The shoulder joints of a puppet controller need steady drag, so that an arm let go sinks instead of dropping. A disc spring makes the force. This washer lies under it and is the face that rubs.

On the joint's axis there is a spindle, 7.97 mm across, with a flat 3.3 mm from the axis. It turns with the moving link. The fixed side is a dry acetal ring with a recess 16.3 mm across, whose floor is 1.6 mm from the link's face. The spring takes 0.6 mm of that at its working height and presses with 140 N on a circle 16 mm across.

All slip must happen on the acetal, with about 0.22 N m; the spring must not scrape round on anything. Keep the rubbing face dry. There are four such joints in the product, so four a year.

If the washer could turn on the spindle, the slip might move to the spring's edge. So it has a D-shaped hole that keys it to the spindle's flat. The hole's flat is 3.35 mm from the axis, 0.05 mm more than the spindle's, and the washer slides on freely with about 1.5° of play each way. The corners of the D are relieved, so the sharp edges of the spindle's flat don't bind there.

The outside is 16 mm: it supports the spring's rim and leaves 0.15 mm to the recess all round. The spring leaves 1.6 − 0.6 = 1.0 mm for the thickness. That dimension also sets the spring's height, and with it the drag, so the washer is ground to it after parting off. Grinding gives the acetal a flat face to run on as well.

Stainless 420 bar is used as sold. It stays clean without grease, which would spoil the drag.

CAD program (FreeCAD, mm):

```python
"""Friction washer."""

import FreeCAD as App
import Part
from FreeCAD import Vector
from math import acos, atan2, cos, hypot, sin

SPINDLE_HOLE = 8
SPINDLE_FLAT = 3.3
DISC_D = 16
FRICTION_T, FRICTION_PLAY, FRICTION_RELIEF_D = 1, 0.05, 2  # the washer under the disc spring is keyed on the spindle's flat, and rubs dry on the ring
FRICTION_FLAT = SPINDLE_FLAT + FRICTION_PLAY
FRICTION_FLAT_W = SPINDLE_HOLE * sin(acos(2 * FRICTION_FLAT / SPINDLE_HOLE))

washer = Part.makeCylinder(DISC_D / 2, FRICTION_T)

# a D-hole, its corners relieved for the edges of the spindle's flat
r = SPINDLE_HOLE / 2
x, y = FRICTION_FLAT - FRICTION_RELIEF_D / 2, FRICTION_FLAT_W / 2  # centre of the upper relief
relief_angle = atan2(y, x)
relief_reach = hypot(x, y) + FRICTION_RELIEF_D / 2
# the relief leaves the bore at the flat's corner and meets it again as far beyond its own centre line
end_angle = 2 * relief_angle - atan2(y, FRICTION_FLAT)

corner = Vector(FRICTION_FLAT, y, 0)
relief_mid = Vector(relief_reach * cos(relief_angle), relief_reach * sin(relief_angle), 0)
relief_end = Vector(r * cos(end_angle), r * sin(end_angle), 0)
low_corner, low_mid, low_end = [Vector(p.x, -p.y, 0) for p in (corner, relief_mid, relief_end)]

profile = Part.Wire([
    Part.LineSegment(low_corner, corner).toShape(),
    Part.Arc(corner, relief_mid, relief_end).toShape(),
    Part.Arc(relief_end, Vector(-r, 0, 0), low_end).toShape(),
    Part.Arc(low_end, low_mid, low_corner).toShape(),
])
hole = Part.Face(profile).extrude(Vector(0, 0, FRICTION_T))

result = washer.cut(hole)
Part.show(result)
```
